This bar carries both arms of an MRI needle positioner on its skull foot. The arm axes, x and −y, meet at P; z is up. Positions are from P.

- **Each axis:** an eye, Ø18.4, turns at 38.5 to 43.5, with a stop slot 5.45 to 8.35 mm off its axis, 3.35 deep. Travel: 73.5° on x, 91° on −y.
- **x:** bearing Ø10 × 2.5 at 35.6 to 38.1; cover standing at 43.9.
- **−y:** a Ø10.4 hub runs inward; covers stand at 33.1 and 43.9. The inner one, Ø18.4, reaches in to 23.6, and its marker, in a Ø6.4 spigot, to 16.6.
- **Cover screws:** Ø2.5 shoulders, in pairs 6.8 apart, 12.3 off the axis: below x, with M2 threads in the bar; toward −x and 15° down at −y, right through it.
- **Foot:** top at z −7; tenon 2.6 × 5 × 3 at radius 25.4, 40° from x toward −y; two M3 bosses, Ø8.4, with tops at (14, −27, −7), upright, and (23.1, −4.9, −6.7), leaning 38° toward −135°.
- **Inside:** three markers, Ø3 × 7, on lines through P.
- From 16° to 46° an elbow sweeps outside radius 29.
- From 44° to 74° the needle's fine stage, which the arms carry, comes down to the bar, whose top stays at z 3 or lower there.

Knock: 1.4 N m per joint. No metal. Ten yearly.

Two axes at right angles have to meet at P. The bar is printed in resin, and its bearing seat and both pairs of screw holes are then reamed in one jig.

The sweeping elbow sets the plan. Between the joints the bar bends inward to a radius of 22.9 to 27.9 mm. With its height from −7 to 6.5, its farthest corner is 28.8 mm from P, just inside the limit. From 44° to the −y eye its top dips to z 3 for the fine stage. It is a solid bar with a groove 1.2 mm deep along its inner side.

Each joint has a fixed eye and a bridge round the swinging one, 0.4 mm clear. A 54° key on each eye ends the travel: 1.4 N m at 6.9 mm is 203 N, or 27 MPa on its face. The −y eye has only a thin ring round the hub's hole, so a rib joins its bridge to the bar. A web 12 mm thick ties in the x eye.

The underside has a slot for the tenon and clearance cuts of Ø8.8 for the bosses. The markers are bonded into Ø3.05 bores.

CAD program (build123d, mm):

```python
"""Right base bar. The origin is P, called RCM below.

The passive base joint is the one on x, the encoding base joint the one on −y. The bar is drawn left-handed, with that joint on +y, and mirrored at the end.
"""

import math
from functools import cache
from build123d import *

LOWER_ARC, UPPER_ARC = 60, 60
BASE_R, PASSIVE_ELBOW_R, ENCODING_ELBOW_R = 38.5, 40.5, 43.9  # RCM to the inner face of the link that swings there
WEB = 2
TRAVEL = {"passive base": (13.5, 87), "passive elbow": (61, 147), "encoding base": (15, 106), "encoding elbow": (55, 160)}  # degrees, a base joint's from upright and an elbow's from folded
BRIDGE_AT = {"passive base": 180, "passive elbow": -88, "encoding base": -105, "encoding elbow": -72}
EYE_D, EYE_T, GAP = 18.4, 5, 0.4
OUTER, INNER = EYE_T + GAP, -EYE_T - GAP  # the faces that covers and cups stand on
LUG_X, LUG_W, LUG_SCREW_X, LUG_SCREW_Y = 15, 11.6, 12.3, 3.4
FIT_D, FIT_THREAD = 2.5, 4  # two shoulder screws in reamed holes dowel each cover and cup: an axis misses the RCM by 0.1 at most
FIT_L = {"passive": 8, "encoding": 16}  # their shoulders
STOP_R, STOP_H, STOP_ARC = (5.7, 8.1), 3.1, 54
BEARING_BORE = 6
BEARING_W = 2.5
SEAT_D = 10
SEAT_LIP_D = 8.8
HUB_D = 10.4
COVER_LUG_H = 5.6
MARKER_L = 7
MARKER_BORE = 3.05
SPIGOT_D = 6.4
PITCH = {2: 0.4, 3: 0.5, 4: 0.7, 6: 1}  # ISO coarse threads
ENCODER_D = 15
CUP_D = 21
CUP_H = 11.4
CUP_STEP = 2.2
CUP_LUG_H = 3.6
EAR_AT = -125
EAR_R = 11.4
SET_SCREW_Z, SET_SCREW_AT = 3.2, 65
CLAMP_SCREW_Z = 7.7
CLAMP_SCREW_AT = (-20, 60)
BAR_LOW, BAR_HIGH, BAR_IN, BAR_OUT = -7, 6.5, 22.9, 27.9
BAR_MARKER_AT, BAR_MARKER_R, BAR_SPIGOT_D = 50, (13.5, 22.5), 5.6
BAR_WEB_AT, BAR_WEB_T = 14.5, 12  # the encoding elbow passes just outside it
KEEL_R, KEEL_ARC, KEEL_BEVEL = 12.6, (185, 345), 2.2  # a rib under the encoding eye joins its bridge to the bar
CRADLE_L, CRADLE_ARC, CRADLE_PLAY = 5, 70, 0.6  # at the bar this rib runs on under the brake cover
SADDLE_ARC, SADDLE_Z = (44, 79), 3  # the top dips where the fine stage comes down to it
FOOT_SCREWS = (Pos(20.5, 7.5, -2) * Rot(0, 0, 135) * Rot(0, 38, 0), Pos(14, 27, -1))  # the first leans, so that a straight driver passes the fine stage
FOOT_SCREW_L, FOOT_GRIP, FOOT_BOSS_D, FOOT_BOSS_L = 12, 6, 8.4, 17  # M3
BAR_BOSS_TOP = (1.5, SADDLE_Z + 1)  # over each head's seat
TENON_AT, TENON = 40, (2.6, 5, 3)
CASE_AXIS = 8
CASE_SCREWS = ((-22, -15.2), (-22, 15.2), (7, 15.2), (16, 15.2))
RAIL_H = 5
REAR_WALL = 16.5
NUT_BOSS_END = 28.5
SPINDLE_D = 6
ANCHOR_X = (-7.5, 9.5)
ANCHOR_TAPPED = 12


def sin(degrees):
    return math.sin(math.radians(degrees))


def cos(degrees):
    return math.cos(math.radians(degrees))


def polar(r, degrees):
    return r * cos(degrees), r * sin(degrees)


def spot(place, x=0, y=0, z=0):
    return (place * Pos(x, y, z)).position


def way(place, x=0, y=0, z=1):
    return (spot(place, x, y, z) - place.position).normalized()


ALONG_X = Rot(0, 90, 0)


def pin(place, d, z0, z1, mode=Mode.ADD):
    """A cylinder along the z of a place."""
    with Locations(place * Pos(0, 0, (z0 + z1) / 2)):
        Cylinder(d / 2, abs(z1 - z0), mode=mode)


def bore(place, d, z0, z1, lead=0):
    """A hole along the z of a place, with a lead-in at z0."""
    pin(place, d, z0, z1, Mode.SUBTRACT)
    if lead:
        turned(place, [(0, z0), (d / 2 + lead, z0), (d / 2, z0 + math.copysign(lead, z1 - z0)), (0, z0 + math.copysign(lead, z1 - z0))], Mode.SUBTRACT)


def block(place, xs, ys, zs, mode=Mode.ADD, corner=0):
    with BuildSketch(mode=Mode.PRIVATE) as plan:
        with Locations((sum(xs) / 2, sum(ys) / 2)):
            sizes = abs(xs[1] - xs[0]), abs(ys[1] - ys[0])
            RectangleRounded(*sizes, corner) if corner else Rectangle(*sizes)
    extrude(place * Pos(0, 0, min(zs)) * plan.sketch, abs(zs[1] - zs[0]), mode=mode)


def outline(points):
    """A closed sketch through (u, v) corners; a third number rounds that corner."""
    with BuildSketch(mode=Mode.PRIVATE) as drawn:
        with BuildLine():
            Polyline(*[p[:2] for p in points], close=True)
        make_face()
        for p in points:
            if len(p) > 2:
                fillet(drawn.vertices().sort_by_distance((*p[:2], 0))[0], p[2])
    return drawn.sketch


def turned(place, points, mode=Mode.ADD, arc=360):
    """A profile of (radius, z) revolved about the z of a place, from its x."""
    revolve(place * (Plane.XZ * outline(points)), Axis(place.position, way(place)), arc, mode=mode)


def joint_frame(axis, zero, r, name):
    return Plane(Vector(axis) * r, zero, axis).location * Rot(0, 0, BRIDGE_AT[name])


ELBOW_AXIS, ELBOW_FOLDED = (sin(LOWER_ARC), 0, cos(LOWER_ARC)), (-cos(LOWER_ARC), 0, sin(LOWER_ARC))
JOINT = {
    "passive base": joint_frame((1, 0, 0), (0, 0, 1), BASE_R, "passive base"),
    "encoding base": joint_frame((0, 1, 0), (0, 0, 1), BASE_R, "encoding base"),
    "passive elbow": joint_frame(ELBOW_AXIS, ELBOW_FOLDED, PASSIVE_ELBOW_R, "passive elbow"),
    "encoding elbow": joint_frame(ELBOW_AXIS, ELBOW_FOLDED, ENCODING_ELBOW_R, "encoding elbow"),
}
EYE = {
    "passive base": Pos(0, 0, BASE_R),
    "encoding base": Pos(0, 0, BASE_R),
    "passive elbow": Rot(0, UPPER_ARC, 0) * Pos(0, 0, PASSIVE_ELBOW_R) * Rot(0, 0, 180),
    "encoding elbow": Rot(0, UPPER_ARC, 0) * Pos(0, 0, ENCODING_ELBOW_R) * Rot(0, 0, 180),
}
LUG_SCREWS = [Pos(LUG_SCREW_X, y, 0) for y in (-LUG_SCREW_Y, LUG_SCREW_Y)]
EAR = Pos(*polar(EAR_R, EAR_AT))
SET_SCREW = Rot(0, 0, SET_SCREW_AT) * Pos(0, 0, SET_SCREW_Z) * ALONG_X
CLAMP_SCREWS = [Rot(0, 0, turn) * Pos(0, 0, CLAMP_SCREW_Z) * ALONG_X for turn in CLAMP_SCREW_AT]
FIT_END = {"passive": OUTER + COVER_LUG_H - FIT_L["passive"] - 0.3, "encoding": FIT_L["encoding"] - CUP_LUG_H - 2 * OUTER + 0.3}  # of the reamed holes in a bridge, and in a cover
CASE_LINE = Pos(0, 0, CASE_AXIS) * ALONG_X


def lug_taps(joint):
    return [(JOINT[joint] * screw, 2, FIT_END["passive"], FIT_END["passive"] - FIT_THREAD - 0.5, INNER) for screw in LUG_SCREWS]


def hub_taps(joint):
    return [(EYE[joint] * SET_SCREW, 2, EYE_D / 2, BEARING_BORE / 2 - 0.3, BEARING_BORE / 2 - 0.3)]


TAPS = {
    "base bar": lug_taps("passive base"),
    "lower passive link": lug_taps("passive elbow"),
    "lower encoding link": hub_taps("encoding base"),
    "upper encoding link": hub_taps("encoding elbow"),
    "encoding base cover": [(screw, 2, FIT_END["encoding"], COVER_LUG_H, COVER_LUG_H) for screw in LUG_SCREWS],
    "encoder cup": [(EAR, 2, CUP_H - CUP_STEP, 2, 2), *[(screw, 3, CUP_D / 2, ENCODER_D / 2 - 0.2, ENCODER_D / 2 - 0.2) for screw in CLAMP_SCREWS]],
    "skull foot": [(screw, 3, -FOOT_GRIP, -FOOT_SCREW_L - 1, -FOOT_SCREW_L - 3) for screw in FOOT_SCREWS],
    "brake case": [(CASE_LINE, SPINDLE_D, NUT_BOSS_END, REAR_WALL, REAR_WALL)],
    "tendon anchor": [(ALONG_X, 2, ANCHOR_X[1], ANCHOR_X[1] - ANCHOR_TAPPED + 0.6, ANCHOR_X[1] - ANCHOR_TAPPED - 0.4)],
    "brake case floor": [(Pos(x, y), 2, RAIL_H, 0, 0) for x, y in CASE_SCREWS],
}
TAPS["encoding elbow cover"] = TAPS["encoding base cover"]


def core_holes(name):
    for place, d, mouth, _, end in TAPS[name]:
        bore(place, d - PITCH[d], mouth + math.copysign(0.1, mouth - end), end)


def stop_sector(place, arc, play=0):
    """The key of a joint's stop or, with play, its slot; either lies about the -x of its place."""
    inner, outer = STOP_R[0] - play, STOP_R[1] + play
    section = [(inner, -GAP), (outer, -GAP), (outer, STOP_H + play), (inner, STOP_H + play)]
    turned(place * Rot(0, 0, 180 - arc / 2), section, Mode.SUBTRACT if play else Mode.ADD, arc)


def fixed_eye(name):
    """The half of a joint that stands still: an eye with the bridge that carries the cover or the cup over the swinging link."""
    place, encoding = JOINT[name], name.startswith("encoding")
    turned(place, [(0, INNER), (EYE_D / 2 - (0.4 if encoding else 1.3), INNER), (EYE_D / 2, INNER + (0.4 if encoding else 2.4)), (EYE_D / 2, -GAP), (0, -GAP)])
    block(place, (4, LUG_X), (-LUG_W / 2, LUG_W / 2), (INNER, OUTER), corner=2)
    bore(place, EYE_D + 2 * GAP, -GAP, OUTER)
    stop_sector(place * Rot(0, 0, sum(TRAVEL[name]) / 2 - BRIDGE_AT[name]), STOP_ARC)


def fixed_eye_holes(name):
    place = JOINT[name]
    if name.startswith("encoding"):
        bore(place, HUB_D + 0.5, -GAP, INNER, 0.2)
        for screw in LUG_SCREWS:
            bore(place * screw, FIT_D, OUTER, INNER)
    else:
        bore(place, SEAT_D, -GAP, -GAP - BEARING_W, 0.3)
        bore(place, SEAT_LIP_D, -GAP, INNER + (1.2 if name == "passive base" else 0))
        for screw in LUG_SCREWS:
            bore(place * screw, FIT_D, OUTER, FIT_END["passive"])
    if name == "passive elbow":  # the bridge is bevelled where it comes down to the skull
        extrude(place * (Plane.XZ * outline([(7.6, INNER), (LUG_X + 1, INNER), (LUG_X + 1, INNER + 4.6)])), LUG_W / 2 + 0.1, both=True, mode=Mode.SUBTRACT)


BAR_MARKER = Rot(0, 0, BAR_MARKER_AT) * ALONG_X
TENON_PLACE = Rot(0, 0, TENON_AT) * Pos((BAR_IN + BAR_OUT) / 2, 0, BAR_LOW)
INNER_MARKER_R = BASE_R + INNER - 7 - MARKER_L


def bar_plan(inset):
    """The bar swings in between its two joints, so that the encoding elbow can pass outside it."""
    with BuildSketch(mode=Mode.PRIVATE) as plan:
        with BuildLine():
            outer = ThreePointArc(polar(BAR_OUT, 2), polar(BAR_OUT, 25), polar(BAR_OUT, 48))
            inner = ThreePointArc(polar(BAR_IN + inset, 2), polar(BAR_IN + inset, 25), polar(BAR_IN + inset, 48))
            Spline(outer @ 1, (17.2, 27), (15.6, 33), (6, BASE_R - 1.4), tangents=[outer % 1, (-1, 0.1)])
            Spline(inner @ 1, (10.9 + inset, 24), (9.8 + inset, 29), (9.7 + inset, BASE_R + INNER), tangents=[inner % 1, (0, 1)])
            Polyline((9.7 + inset, BASE_R + INNER), (6, BASE_R + INNER), (6, BASE_R - 1.4))
            Line(outer @ 0, inner @ 0)
        make_face()
    return plan.sketch


@cache
def make_left_base_bar():
    with BuildPart() as bar:
        extrude(Pos(0, 0, BAR_LOW) * bar_plan(1.2), BAR_HIGH - BAR_LOW, dir=(0, 0, 1))
        for z in (BAR_LOW, BAR_HIGH - WEB):
            extrude(Pos(0, 0, z) * bar_plan(0), WEB, dir=(0, 0, 1))
        for screw, top in zip(FOOT_SCREWS, BAR_BOSS_TOP):
            pin(screw, FOOT_BOSS_D, -FOOT_GRIP, top)
        saddle = [(BAR_IN - 4, SADDLE_Z), (BASE_R + 2, SADDLE_Z), (BASE_R + 2, BAR_HIGH + 1), (BAR_IN - 4, BAR_HIGH + 1)]
        turned(Rot(0, 0, SADDLE_ARC[0]), saddle, Mode.SUBTRACT, SADDLE_ARC[1] - SADDLE_ARC[0])
        block(Rot(0, 0, SADDLE_ARC[0]) * Pos(0, 0, SADDLE_Z) * Rot(-30, 0, 0), (BAR_IN - 4, BASE_R), (-8, 0), (0, 8), Mode.SUBTRACT)
        turned(JOINT["passive base"], [(0, INNER), (6.3, INNER), (6.3, BAR_IN - BASE_R, 1), (SPIGOT_D / 2, BAR_IN - BASE_R, 1), (SPIGOT_D / 2, INNER_MARKER_R + 0.8 - BASE_R), (0, INNER_MARKER_R + 0.8 - BASE_R)])
        extrude(outline([(BAR_OUT - 1.5, 4), (BASE_R + INNER + 0.5, 4), (BASE_R + INNER + 0.5, 5.6), polar(BAR_OUT - 0.2, BAR_WEB_AT)]), BAR_WEB_T / 2, both=True)  # a web from the passive eye to the bar
        fixed_eye("passive base")
        fixed_eye("encoding base")
        keel, rim = JOINT["encoding base"] * Rot(0, 0, KEEL_ARC[0]), EYE_D / 2
        turned(keel, [(rim - 1, INNER), (KEEL_R, INNER), (KEEL_R, -GAP - KEEL_BEVEL), (rim, -GAP), (rim - 1, -GAP)], arc=KEEL_ARC[1] - KEEL_ARC[0])
        turned(keel, [(rim + CRADLE_PLAY, INNER), (KEEL_R, INNER), (KEEL_R, INNER - CRADLE_L), (rim + CRADLE_PLAY, INNER - CRADLE_L)], arc=CRADLE_ARC)
        pin(BAR_MARKER, BAR_SPIGOT_D, BAR_MARKER_R[0] + 0.8, BAR_MARKER_R[1] + MARKER_L - 0.8)
        fixed_eye_holes("passive base")
        fixed_eye_holes("encoding base")
        core_holes("base bar")
        bore(ALONG_X, MARKER_BORE, INNER_MARKER_R, INNER_MARKER_R + MARKER_L)
        for r in BAR_MARKER_R:
            bore(BAR_MARKER, MARKER_BORE, r, r + MARKER_L)
        for screw in FOOT_SCREWS:
            bore(screw, FOOT_BOSS_D + 0.4, -FOOT_GRIP, -FOOT_BOSS_L)
            bore(screw, 3.2, -FOOT_GRIP, 0)
            bore(screw, 5.9, 15, 0)
        block(TENON_PLACE, (-TENON[0] / 2 - 0.1, TENON[0] / 2 + 0.1), (-TENON[1] / 2 - 0.1, TENON[1] / 2 + 0.1), (0, TENON[2] + 0.4), Mode.SUBTRACT, 0.8)
    return bar.part


piece = make_left_base_bar()

with BuildPart() as part:
    add(mirror(piece, Plane.XZ, mode=Mode.PRIVATE))

result = part.part
```
